Oily blanks cling to the face of a punch and get carried up with it. A small sprung pin in the punch's face breaks them loose. Each press tool has three, which makes 60 a year.

What the pin fits into, measured up from the punch's cutting face:
- a 6.2 mm hole for the first 20 mm;
- above it a 10 mm pocket with a flat floor, open at the top for loading;
- a coil spring, 9 mm outside and 6.8 mm inside, which pushes down with 17 N.

What it has to do:
- stand 1.5 mm proud of the face when free, and go back flush when the punch meets the sheet, up to 100 times a minute;
- stay in the punch when nothing is under it;
- slide freely in oil, without marking the sheet.

A headed pin does it: the head rests on the pocket's floor and sets how far the tip stands out. The shank is 6 mm, with 0.2 mm play in its hole. From tip to head it measures 20 + 1.5 = 21.5 mm.

The head is 9 mm across and 5 mm long. It covers the spring's end fully and clears the pocket by 0.5 mm a side. Overall length is 26.5 mm.

The pin is turned from O1 bar, hardened to 56 HRC and ground on the shank, because tip and head are struck at every stroke. Under the head a small neck, 5.4 mm in diameter, gives the grinding wheel its run-out. It runs right up to the head. A neck that stops 0.5 mm short leaves a 6 mm collar there that the wheel doesn't reach, and any grinding stock or turning radius left on that collar can catch the edge of the 6.2 mm hole and hold the head off the pocket floor. A 0.2 mm radius where neck meets head spares the hardened pin a sharp corner. It widens the neck to only 5.8 mm at the head, which clears the hole's edge by 0.1 mm even with the pin pushed to one side, so the head seats flat. A 0.5 mm chamfer at the tip keeps a sharp edge off the sheet and helps the pin into its hole.

The part in CadQuery (millimetres):

```python
"""Ejector, tip down. z = 0 is its tip, 1.5 mm below the punch's cutting face when the pin is free."""

import cadquery as cq

EDGE = 1
NECK_R, NECK_DEPTH, NECK_SETBACK = 1, 0.3, 1.2  # run-out for the wheel under a ground shoulder
CORNER_R = 0.2  # between neck and head; small enough to clear the edge of the punch's 6.2 mm hole
HEAD_STEP = 3
HEAD_H = 5
EJECTOR_D = 6
EJECTOR_GUIDE = 20
EJECTOR_PROUD = 1.5

shoulder = EJECTOR_PROUD + EJECTOR_GUIDE
length = shoulder + HEAD_H
head_d = EJECTOR_D + HEAD_STEP

ejector = (
    cq.Workplane("XZ")
    .polyline(
        [
            (0, 0),
            ((EJECTOR_D - EDGE) / 2, 0),
            (EJECTOR_D / 2, EDGE / 2),
            (EJECTOR_D / 2, shoulder),
            (head_d / 2, shoulder),
            (head_d / 2, length),
            (0, length),
        ]
    )
    .close()
    .revolve(360, (0, 0, 0), (0, 1, 0))
)

# Neck under the shoulder, at its full depth right up to the head
neck_r = EJECTOR_D / 2 - NECK_DEPTH
neck = (
    cq.Workplane("XZ")
    .moveTo(neck_r + NECK_R, shoulder)
    .lineTo(neck_r + CORNER_R, shoulder)
    .tangentArcPoint((-CORNER_R, -CORNER_R))
    .lineTo(neck_r, shoulder - NECK_SETBACK)
    .tangentArcPoint((NECK_R, -NECK_R))
    .close()
    .revolve(360, (0, 0, 0), (0, 1, 0))
)

result = ejector.cut(neck)
```
